In a laser terminal, one mirror tilts ±12 degrees to keep a beam on target. Design the moving piece that holds it. Datum: the tilt axis x, at mid-width; z toward the mirror's face.

- Mirror: glass, 45 in diameter, 5 thick, 18 g, bonded on, its face 9 in front of the axis.
- Two flexure pivots, 5 in diameter and 10 long, centred on the axis at x ±28. Their inner halves are bonded into this piece. Together they resist with 0.16 N mm a degree.
- Two magnets, 10 in diameter, 13 long and 7.7 g each, bonded on behind at y ±16. Each is pushed or pulled with up to 0.7 N.
- It swings inside a cup of 58 bore, whose floor is at z -21.
- Gravity should take little of the drive's torque.
- Dry, near a sensitive receiver, so no bright surfaces. Two a year.

The pivots must lie on one line or they bind, so their 5.03 seat is a single hole reamed straight through a disc. The disc is turned from 6061, then pocketed and reamed, and anodised black with the bonding seats masked.

It is 54 across in the 58 cup. At 12° its corner swings on a radius of √(27² + 5²) = 27.5, which leaves 1.5. The 10 mm thickness is centred on the axis. A front seat, 45.2 wide and 1 deep, centres the mirror and leaves 1.5 of metal over the pivot hole.

The magnets sit in seats 2 deep at the back, where they largely balance the mirror. What remains is about 45 g mm, or 0.4 N mm. At full tilt the pivots add 12 × 0.16 = 1.9 N mm. The magnets give 2 × 0.7 × 16 = 22 N mm, so most of the torque is left to accelerate the mirror.

The part in build123d (millimetres):

```python
"""Mirror carrier."""

import math
from build123d import *

STEER_FACE = 5
MIRROR_D = 45
MIRROR_SEAT = 1
CARRIER_D, CARRIER_BACK = 54, -5
PIVOT_SEAT = 5.03
TILT_ARM = 16
MAGNET = (10, 13)
MAGNET_SEAT = 2
UP, DOWN, AFT, AHEAD, PORT, STARBOARD = (Vector(v) for v in ((0, 0, 1), (0, 0, -1), (0, 1, 0), (0, -1, 0), (1, 0, 0), (-1, 0, 0)))
ON, UNDER = (Align.CENTER, Align.CENTER, Align.MIN), (Align.CENTER, Align.CENTER, Align.MAX)


def spot(at, z=UP, x=None):
    """A place whose z points the given way."""
    return Location(Plane(origin=at, x_dir=x, z_dir=z))


def circle_of(diameter, count, start=0):
    return [(diameter / 2 * math.cos(a), diameter / 2 * math.sin(a)) for a in (math.radians(start + 360 * k / count) for k in range(count))]


def facing(points, z, way=UP):
    """Places at height z over the points."""
    return [spot((x, y, z), way, PORT) for x, y in points]


def holes(places, d, depth):
    """Holes that go in against each place's z."""
    with Locations(*places):
        Cylinder(d / 2, depth, align=UNDER, mode=Mode.SUBTRACT)


def post(d, z0, z1, mode=Mode.ADD):
    """A cylinder along z."""
    with Locations((0, 0, z0)):
        Cylinder(d / 2, z1 - z0, align=ON, mode=mode)


with BuildPart() as part:
    post(CARRIER_D, CARRIER_BACK, STEER_FACE)
    post(MIRROR_D + 0.2, STEER_FACE - MIRROR_SEAT, STEER_FACE, Mode.SUBTRACT)
    holes([spot(PORT * CARRIER_D / 2, PORT)], PIVOT_SEAT, CARRIER_D)
    holes(facing(circle_of(2 * TILT_ARM, 2, 90), CARRIER_BACK, DOWN), MAGNET[0] + 0.1, MAGNET_SEAT)

result = part.part
```
